Two parallel shafts in a robot's wrist, 100 mm apart, must turn at the same speed in opposite directions. Please design one spur gear that serves on both.

Datum: the end face of the bearing carrier, which is flush with the inner ring of a 15 × 32 bearing. Beyond it each shaft is 14.96 mm across, with a 5 × 5 × 14 key centred at 7.5 mm that stands 2 mm out of the shaft. A circlip groove begins at 15 mm. The carrier's face is 80 to 85 mm across and stands still; the inner ring turns with the shaft and is about 20 mm across. The room round each shaft is 113 mm wide, and a cover closes it at 20 mm.

Torque peaks at 19 N m, reversing, with up to 3,800 rpm for moments. The gears run in semi-fluid grease. Any play shows at the tool, though a later reduction of 121 shrinks it. 2,000 a year.

Equal speeds at 100 mm fix the pitch diameter at 100. I take module 2 with 50 teeth; the tips are then 104 across and clear the room by 4.5 mm.

At 3,800 rpm the teeth run at 20 m/s, so accuracy matters more than strength. They are hobbed in 16MnCr5, case-hardened, then honed to remove the hardening's distortion. The tooth force is 19 / 0.05 = 380 N. Over a 13 mm face that bends the root by only about 36 MPa. Each tooth is thinned by 0.1 mm, enough to keep a pair from binding.

The gear is 15 mm wide in all and fills the space up to the circlip. Its first 2 mm are a 19 mm hub that touches only the bearing's inner ring, so the teeth stay clear of the fixed carrier.

A broached keyway takes the drive. The key's 9 mm of straight flank, 2 mm high, bears 19 / 0.0075 = 2.5 kN, or 140 MPa.

The keyway also sets the hub's size. Its floor lies 9.8 mm from the axis and its corners 10.1 mm. In a hub as wide as the inner ring, 20 mm, the corners would break through the 10 mm radius and leave a sliver 0.2 mm thick, which hardens right through and can snap off into the teeth. At 19 mm the hub ends 0.3 mm inside the keyway's floor: the broach opens it cleanly, and it still seats on the inner ring. The key's straight flank begins 3 mm from the datum, beyond the hub, so it loses no bearing there.

The part in FreeCAD (millimetres):

```python
"""Side gear."""

import math

import FreeCAD as App
import Part
from FreeCAD import Vector


def polar(radius, angle, z=0):
    return Vector(radius * math.cos(math.radians(angle)), radius * math.sin(math.radians(angle)), z)


LEAD_IN = 0.5
KEY_5 = (5, 5, 14, 3)  # DIN 6885 A: width, height, length, sunk in the shaft
SHAFT = 15
SIDE_GEAR = [(19, 2), (104, 15)]  # the hub ends inside the keyway's floor, so that the broach leaves no sliver
SIDE_TEETH = (2, 50, 2, 15, 0.1)  # module, count, start, end, backlash
AXIS = Vector(0, 0, 1)


def section(outside, bore):
    """Half the section of a turned piece."""
    (hub_d, hub_end), (rim_d, length) = outside
    hub, rim, hole = hub_d / 2, rim_d / 2, bore / 2
    points = [
        (hub - LEAD_IN, 0),
        (hub, LEAD_IN),
        (hub, hub_end),
        (rim - LEAD_IN, hub_end),
        (rim, hub_end + LEAD_IN),
        (rim, length - LEAD_IN),
        (rim - LEAD_IN, length),
        (hole + LEAD_IN, length),
        (hole, length - LEAD_IN),
        (hole, LEAD_IN),
        (hole + LEAD_IN, 0),
    ]
    corners = [Vector(r, 0, z) for r, z in points]
    return Part.Face(Part.makePolygon(corners + corners[:1]))


def keyway_top(key, d):
    width, height, length, sunk = key
    return round(d) / 2 + height - sunk + 0.3


def keyway(key, d, length):
    """The broached groove on the +X side of a hub's first bore."""
    width = key[0]
    return Part.makeBox(keyway_top(key, d), width, length, Vector(0, -width / 2, 0))


def flank(module, count, backlash):
    """(radius, half the tooth's angle) at four places from the foot to the tip of a 20 degree involute."""
    pitch, angle = module * count / 2, math.radians(20)
    base = pitch * math.cos(angle)
    foot, tip = max(base, pitch - 1.25 * module), pitch + module
    half = (math.pi / 2 * module - backlash) / 2 / pitch + math.tan(angle) - angle
    radii = [foot + (tip - foot) * share for share in (0, 0.2, 0.55, 1)]
    return [(r, math.degrees(half - math.tan(math.acos(base / r)) + math.acos(base / r))) for r in radii]


def spline(points):
    curve = Part.BSplineCurve()
    curve.interpolate(points)
    return curve.toShape()


def tooth_gaps(teeth):
    """What the hob takes from a blank; a tooth stands on +X."""
    module, count, start, end, backlash = teeth
    step = 360 / count
    side = flank(module, count, backlash)
    left = [polar(r, a, start) for r, a in side]
    right = [polar(r, step - a, start) for r, a in side]
    root = side[0][0]
    peak = polar(side[-1][0] + module, step / 2, start)
    outline = Part.Wire([
        spline(left),
        Part.LineSegment(left[-1], peak).toShape(),
        Part.LineSegment(peak, right[-1]).toShape(),
        spline(right[::-1]),
        Part.Arc(right[0], polar(root, step / 2, start), left[0]).toShape(),
    ])
    gap = Part.Face(outline).extrude(Vector(0, 0, end - start))
    return [gap.rotated(Vector(0, 0, 0), AXIS, k * step) for k in range(count)]


outside = SIDE_GEAR
bore = SHAFT
teeth = SIDE_TEETH
key = KEY_5

# The seam of the blank lies in a tooth gap and in the keyway
blank = section(outside, bore).rotated(Vector(0, 0, 0), AXIS, 180 / teeth[1])
part = blank.revolve(Vector(0, 0, 0), AXIS, 360)
part = part.cut(tooth_gaps(teeth))
part = part.cut(keyway(key, bore, outside[-1][1]))

result = part.removeSplitter()
Part.show(result)
```
